A drone's battery lid is a thin plastic dome, 306 mm across at its edge, 40 mm high and 1.85 mm thick. On its own the edge is too floppy to seal. This part stiffens it from inside and gives the hardware something to hold; 60 a year. Heights are from the dome's edge.

Below lies a foam ring, 143 to 148 mm in radius and 5 mm thick, whose free top is level with the edge. It should be squeezed by 30%, which takes about 23 N in all. Two quarter-turn latches sit at radius 123, 120 degrees to each side of the hinge. Their 10 mm barrels have flats 8.5 mm apart, and their nuts tighten 6 mm below the dome's outside. Two 2.9 mm hinge screws pass from inside, 8 mm to each side of the middle and 131 mm from the hub's axis. A stay cord ends 60 degrees from the hinge, 2.5 mm up.

A thin dome gets stiff if its edge becomes a closed box, so this part is a channel that the dome itself closes once it is glued in. It is printed in PA12, which makes the sloping latch seats without extra tools.

The channel's floor is 1.5 mm thick and runs from 138 to 153 mm in radius. It laps under the dome's edge, and its lower face lies 1.5 mm below that edge. That squeezes the 5 mm foam by the 30% required. The inner wall is also 1.5 mm, and a lap at its top gives the glue more area.

At each latch a thick panel fills the space up to the dome and ends square to the barrel, 6 mm down. Its hole has flats, so the barrel can't turn with the coin.

Behind the hinge a 72 mm wide pad, 1.6 mm thick, backs the dome and spreads the screws' load. A 3 mm hole in the inner wall takes the stay cord. The cord's stop sleeve catches behind that wall, so cord and sleeve go in before the frame is glued: the dome then shuts the channel.

The model, in OpenSCAD:

```openscad
// Lid frame. A channel that is glued into the dome's edge and closes with it to a stiff ring.
//
// The dome's edge lies at z = 591. The z axis is the hub's axis and the dome's, and the hinge is toward +y.

$fn = 96;
FINE = 360;  // facets of the large turned bodies
eps = 0.01;

PRINT_PLAY = 0.3;
GLUE_LINE = 0.1;
RIM_WALL = 1.5;
DOME_R = 153;
DOME_Z = 591;
DOME_TOP = 631;
DOME_SHOULDER = 4;
DOME_WALL = 1.85;  // from 2 mm sheet
FRAME_BORE = 138;
FRAME_Z = 589.5;
FRAME_TOP = 608;
FRAME_LAP = 5;
GASKET_R = [143, 148];
LEAF_END = 124;
LEAF_SCREWS = [[-8, 131], [8, 131]];
LEAF_PAD = [72, 34, 2];
LEAF_BACKING = 1.6;
LATCHES = [210, 330];  // with the hinge they hold the lid at three even places
LATCH_R = 123;
LATCH_BARREL = 10;
LATCH_FLATS = 8.5;
LATCH_PANEL = 6;
STAY_ANGLE = 150;

// Radius and centre height of the dome's crown.
crown_r = DOME_R - DOME_SHOULDER;
crown_rise = DOME_TOP - DOME_Z - DOME_SHOULDER - 0.5;
sphere_r = (crown_r * crown_r + crown_rise * crown_rise) / (2 * crown_rise);
sphere_z = DOME_TOP - sphere_r;

LEAF_SEAT = DOME_WALL + GLUE_LINE + LEAF_BACKING;

w = RIM_WALL;
skin = DOME_WALL + GLUE_LINE;
high = DOME_TOP - FRAME_Z;

// Points along an arc from angle a0 to a1, without the first.
function arc(centre, r, a0, a1, n) =
    [for (i = [1:n]) let (a = a0 + (a1 - a0) * i / n) centre + r * [cos(a), sin(a)]];

// A body of revolution about z, from its half section [radius, z].
module turned(points) {
    rotate_extrude($fn = FINE) polygon(points);
}

// The solid under the dome's outside, or inset inside it, carried on below its edge.
module dome_body(inset, below) {
    knee = asin(crown_r / sphere_r);
    crown = arc([0, sphere_z], sphere_r - inset, 90, 90 - knee, 32);

    // the shoulder runs on tangentially from the crown to the edge
    start = crown[len(crown) - 1];
    edge = [DOME_R - inset, DOME_Z];
    normal = [sin(knee), cos(knee)];
    chord = edge - start;
    r = -(chord * chord) / (2 * (chord * normal));
    centre = start - r * normal;
    shoulder = arc(centre, r, 90 - knee, atan2(edge[1] - centre[1], edge[0] - centre[0]), 12);

    turned(concat(
        [[0, DOME_TOP - inset]],
        crown,
        shoulder,
        [[DOME_R - inset + below * 0.1, DOME_Z - below], [0, DOME_Z - below]]
    ));
}

// A place on the dome's crown whose z points out along the normal; its x points down the slope.
module on_dome(radius, angle) {
    translate([0, 0, sphere_z])
        rotate([0, asin(radius / sphere_r), angle])
            translate([0, 0, sphere_r])
                children();
}

// The section of a latch's barrel.
module double_d(grow) {
    intersection() {
        circle(LATCH_BARREL / 2 + grow);
        square([2 * LATCH_BARREL, LATCH_FLATS + 2 * grow], center = true);
    }
}

// the lap and the pad under the hinge
module lining() {
    difference() {
        union() {
            translate([0, 0, FRAME_Z])
                difference() {
                    cylinder(r = FRAME_BORE + w / 2, h = high, $fn = FINE);
                    translate([0, 0, -eps])
                        cylinder(r = FRAME_BORE - FRAME_LAP, h = high + 2 * eps, $fn = FINE);
                }
            translate([-LEAF_PAD[0] / 2, LEAF_END + 2 - 10, FRAME_Z])
                cube([LEAF_PAD[0], 20, high]);
        }
        dome_body(LEAF_SEAT, 2);
    }
}

module channel() {
    turned([
        [FRAME_BORE, FRAME_Z], [DOME_R, FRAME_Z], [DOME_R, DOME_TOP],
        [GASKET_R[1], DOME_TOP], [GASKET_R[1], FRAME_Z + w], [FRAME_BORE + w, FRAME_Z + w],
        [FRAME_BORE + w, DOME_TOP], [FRAME_BORE, DOME_TOP]
    ]);
}

module latch_panel() {
    translate([5, 0, -LATCH_PANEL])
        linear_extrude(LATCH_PANEL)
            offset(r = 5) square([32 - 2 * 5, 28 - 2 * 5], center = true);
}

module frame() {
    difference() {
        union() {
            intersection() {
                union() {
                    channel();
                    lining();
                    for (a = LATCHES) on_dome(LATCH_R, a) latch_panel();
                }
                dome_body(skin, 1);
                translate([0, 0, FRAME_Z])
                    cylinder(r = DOME_R + 1, h = FRAME_TOP - FRAME_Z);
            }
            turned([
                [FRAME_BORE, FRAME_Z], [DOME_R, FRAME_Z],
                [DOME_R, DOME_Z - GLUE_LINE], [FRAME_BORE, DOME_Z - GLUE_LINE]
            ]);
        }

        for (p = LEAF_SCREWS)
            on_dome(norm(p), atan2(p[1], p[0]))
                translate([0, 0, -LEAF_SEAT - 1])
                    cylinder(d = 3.2, h = LEAF_SEAT + 1);

        for (a = LATCHES)
            on_dome(LATCH_R, a)
                translate([0, 0, -LATCH_PANEL - eps])
                    linear_extrude(LATCH_PANEL + eps) double_d(PRINT_PLAY);

        // the stay's stop sleeve catches behind it
        rotate([0, 0, STAY_ANGLE])
            translate([FRAME_BORE - 1, 0, DOME_Z + 2.5])
                rotate([0, 90, 0])
                    cylinder(d = 3, h = w + 2);
    }
}

frame();
```
